This piece earths a plug-in switch box to its busway. The box is hung from above, then swung in, and earth must touch before any live jaw does.

Datum: the upper of two 5.1 mm holes in the box's 1.5 mm steel back, the other being 14 below it. The earth bar stands upright behind the box. Its top edge is 13 below the datum and its rear face 25 behind the outside of the back. Contact is wanted on that rear face, centred 25 to the handle side of the datum.

The piece must find its own way over the bar when the fitter cannot see it, and survive being knocked in transit. It carries earth-fault current until the fuses clear. Indoors; the metal must not rust where it is bare. Build rate is 3,000 a year.

Contact on the bar's rear face means reaching over its top edge, so the stab is a stand-off with a tongue hanging from it. I cut it from 2 mm S355 and form it over a mandrel with 2 mm inside radii.

A flat foot takes two rivets. From it a web 19.5 high runs back to a face whose outside is 27 behind the box, which puts its inner side at the bar's 25. The face turns forward again into a second leg, making a channel that resists knocks far better than a flat strip.

The tongue leaves the lower edge of the face, 12 wide. After a short straight it flares 2.7 mm away from the bar and widens to 20, so it guides itself on. Its neck, 24 mm², is the smallest section for fault current.

Zinc plating covers the whole piece. Paint goes over it except on the contact faces.

CAD program (build123d, mm):

```python
"""Earth stab.

The origin lies on the outside of the box's back, 16 to the handle side of the datum hole and 7.5 above it.
X points to the handle side, Y up and Z forward into the box.
"""

from build123d import *

HOOK_TOP = 469.5
RIVET_D = 5
STAB_Y, STAB_T, STAB_REACH, STAB_RIVETS = -56.5, 2, 27, [(-72.5, 462), (-72.5, 448)]
SUB = Mode.SUBTRACT


def strip(points, thickness, inside_r):
    """Section of bent sheet whose middle line runs through the points."""
    with BuildSketch() as section:
        with BuildLine():
            FilletPolyline(*points, radius=inside_r + thickness / 2)
        trace(line_width=thickness)
    return section.sketch


def outline(*corners):
    """Polygon; a third number rounds that corner."""
    with BuildSketch() as face:
        Polygon(*[corner[:2] for corner in corners], align=None)
        for x, y, r in (corner for corner in corners if len(corner) == 3):
            fillet(face.vertices().sort_by_distance((x, y))[0], r)
    return face.sketch


def span(x0, x1, y0, y1):
    """Rectangle between its edges."""
    return outline((x0, y0), (x1, y0), (x1, y1), (x0, y1))


mid, web, r = STAB_T / 2, 19.5, 2
face, back_leg = mid - STAB_REACH, 18
with BuildPart() as stab:
    with BuildSketch():
        add(span(-25.5, -mid - r, -29.5, 0))
        with Locations((-25.5, 0), (-25.5, -29.5)):
            Circle(2.5, mode=SUB)
        with Locations(*[(y - STAB_Y, z - HOOK_TOP) for y, z in STAB_RIVETS]):
            Circle(RIVET_D / 2 + 0.05, mode=SUB)
    extrude(amount=-STAB_T)
    with BuildSketch(Plane.XZ):
        add(strip([(-5, -mid), (0, -mid), (0, face), (back_leg, face), (back_leg, -8)], STAB_T, r))
    extrude(amount=web)
    with BuildSketch(Plane.YZ.offset(back_leg / 2)):  # flared tongue
        add(strip([(-web, face), (-web - 2.5, face), (-web - 10, face - 2.7)], STAB_T, r))
    extrude(amount=back_leg / 2 - mid - r, both=True)
    with BuildSketch(Plane((back_leg / 2, -web - 10, face - 2.7), x_dir=(1, 0, 0), z_dir=(0, -2.7, 7.5))):
        add(span(-10, 10, 0, 6))
    extrude(amount=mid, both=True)

result = stab.part
```
